Each drive wheel of a small indoor robot hangs on a sprung arm. This bracket holds the arm's pivot under the chassis.

Datum: the pivot axis, at the arm's middle.

- Chassis plate: flat underside 77 mm above the axis, with two M6 threads 74 mm apart, in line with the axis. The cap screws' heads are 10 mm across.
- Arm: 32.0 mm wide over its bush flanges, with a round end of 14 mm radius. It swings about 7 degrees and must not bind or rattle.
- Pin: a bought shoulder screw, 12 mm diameter and 45 mm long under the head, then 16 mm of M10 thread.
- Load at the pivot: 170 N fore and aft or sideways, with 20 Nm about the vertical, when the tyre slips; in a shock, 260 N upward and 41 Nm that tilts the pin.
- The floor lies 43 mm below the axis; keep 20 mm clear of it.
- Quantity: 400 a year.

The pin must run square through both ears, so the bracket is one piece: milled from 6061-T6 flat bar, then drilled through both ears in line in a jig.

The ears stand 32.2 mm apart, which leaves the arm 0.2 mm of play. Each is 11.9 mm thick. The pin's shoulder lands on the inside of the threaded ear, and 32.2 + 11.9 = 44.1 mm is less than its 45. The head therefore stops 0.9 mm short of the other ear, and tightening can't pinch the arm.

If one ear takes all 170 N sideways, its root 50 mm above the axis sees 8.5 Nm, or 12 MPa on 30 × 11.9 mm. The 20 Nm put 20 / 0.0441 = 450 N into each ear lengthways, which adds 13 MPa there. The shock makes about 5 MPa beside the pin.

The foot is 90 mm wide and 10 mm thick. The corner beside it has a 3.5 mm radius, because the screw heads come within 4 mm. The ears end 29 mm above the floor.

The model, in FreeCAD:

```python
"""Pivot clevis."""

import math

import FreeCAD as App
import Part
from FreeCAD import Vector

CLEAR = {2.9: 3.2, 3: 3.4, 4: 4.5, 5: 5.5, 6: 6.6, 8: 9}
WHEEL_D = 150
AXLE_Z = WHEEL_D / 2
ARM_EYE_R = 14
ARM_DROP = 32  # the pivot lies below the axle, so that traction lifts the chassis by only 0.36 of its force
PIVOT_D = 12
CLEVIS_GAP, CLEVIS_W, CLEVIS_EARS, CLEVIS_PITCH, CLEVIS_T, FOOT_T = 32.2, 56, 90, 74, 30, 10
CASTER_H = 100
RISER = 20
BASE_Z = CASTER_H + RISER


def outline(corners):
    """A polygon; a third number rounds that corner."""
    points = [Vector(x, y, 0) for x, y, r in corners]
    arcs = []
    for i, (x, y, r) in enumerate(corners):
        p = points[i]
        a = (points[i - 1] - p).normalize()
        b = (points[(i + 1) % len(points)] - p).normalize()
        half_angle = a.getAngle(b) / 2
        inward = (a + b).normalize()
        setback = r / math.tan(half_angle)
        middle = p + inward * (r / math.sin(half_angle) - r)
        arcs.append((p + a * setback, middle, p + b * setback))
    edges = []
    for i, (start, middle, end) in enumerate(arcs):
        edges.append(Part.Arc(start, middle, end).toShape())
        edges.append(Part.LineSegment(end, arcs[(i + 1) % len(arcs)][0]).toShape())
    return Part.Face(Part.Wire(edges))


CLEVIS_H, CLEVIS_THROAT, CLEVIS_ROOT_R = BASE_Z - AXLE_Z + ARM_DROP, 50, 3.5


def clevis_outline():
    """Seen from the front; x runs along the pivot."""
    top, low = CLEVIS_H, -ARM_EYE_R
    half = [
        (CLEVIS_GAP / 2, CLEVIS_THROAT, 8),
        (CLEVIS_GAP / 2, low, 1),
        (CLEVIS_W / 2, low, 1),
        (CLEVIS_W / 2, top - FOOT_T, CLEVIS_ROOT_R),
        (CLEVIS_EARS / 2, top - FOOT_T, 1),
        (CLEVIS_EARS / 2, top, 1),
    ]
    return outline(half + [(-u, v, r) for u, v, r in reversed(half)])


clevis = clevis_outline().extrude(Vector(0, 0, CLEVIS_T))
clevis.translate(Vector(0, 0, -CLEVIS_T / 2))

pivot = Vector(1, 0, 0)
bores = [
    Part.makeCylinder(PIVOT_D / 2, CLEVIS_W / 2, Vector(0, 0, 0), pivot),
    Part.makeCylinder(10 / 2, CLEVIS_W / 2, Vector(-CLEVIS_W / 2, 0, 0), pivot),
]
for k in (-1, 1):
    bores.append(Part.makeCylinder(CLEAR[6] / 2, BASE_Z, Vector(k * CLEVIS_PITCH / 2, 0, 0), Vector(0, 1, 0)))
for bore in bores:
    clevis = clevis.cut(bore)

result = clevis.removeSplitter()
Part.show(result)
```
